At the robot's elbow, twelve screw heads and a grease plug lie in a round pocket, 136 mm across. Chips and coolant collect there, so it wants a cover that a fitter can take off at each greasing.

The cover lies on a flat ring round the pocket, 136 mm inside and 160 outside. The ring has three M4 threads on a 148 mm circle, 120° apart. A cable bundle sweeps past 32 mm in front of the ring whenever the elbow moves, and it must find nothing to catch or chafe on. There is no load but a knock from a hand or a hose. The arm is painted, and the cover should look part of it. 400 a year.

Nothing here needs depth or stiffness beyond a knock, so a flat disc does it: 160 mm across, to match the ring's edge, and laser-cut from 4 mm 6061 sheet. A milled or pressed cover would cost more and do no more.

The thickness comes from the screws. A countersunk M4 head needs 2.2 mm, which leaves 1.8 mm of metal under it. Countersunk heads lie flush, so the front stays smooth for the passing cables. The disc is tumbled after drilling to take off the sharp laser edge, then painted.

Three screws are the fewest that hold a disc flat, and they come out quickly at greasing. The disc weighs about 0.2 kg.

The model, in FreeCAD:

```python
"""Elbow hub cover."""

import FreeCAD as App
import Part
from FreeCAD import Vector
from math import cos, radians, sin

CLEARANCE = {3: 3.4, 4: 4.5, 5: 5.5, 6: 6.6, 8: 9, 10: 11, 12: 13.5}


def polar(radius, angle, centre=(0, 0)):
    return centre[0] + radius * cos(radians(angle)), centre[1] + radius * sin(radians(angle))


def ring(diameter, count, first=0, centre=(0, 0)):
    return tuple(polar(diameter / 2, first + 360 * k / count, centre) for k in range(count))


def countersunk(at, points, size, depth):
    r = CLEARANCE[size] / 2
    sink = 2.24 * size  # ISO 10642
    wall = [
        (0, at + 1),
        (sink / 2, at + 1),
        (sink / 2, at),
        (r, at + r - sink / 2),
        (r, at - depth - 1),
        (0, at - depth - 1),
        (0, at + 1),
    ]
    profile = Part.Face(Part.makePolygon([Vector(x, y, 0) for x, y in wall]))
    tool = profile.revolve(Vector(0, 0, 0), Vector(0, 1, 0), 360)
    return [tool.translated(Vector(u, 0, v)) for u, v in points]


ELBOW_COVER_BOLTS = ring(148, 3, 90)
ELBOW_COVER_R = 80
COVER_THICK = 4

ELBOW_COVER_HOLES = countersunk(COVER_THICK, ELBOW_COVER_BOLTS, 4, COVER_THICK)

cover = Part.makeCylinder(ELBOW_COVER_R, COVER_THICK, Vector(0, 0, 0), Vector(0, 1, 0))
for hole in ELBOW_COVER_HOLES:
    cover = cover.cut(hole)

result = cover
Part.show(result)
```
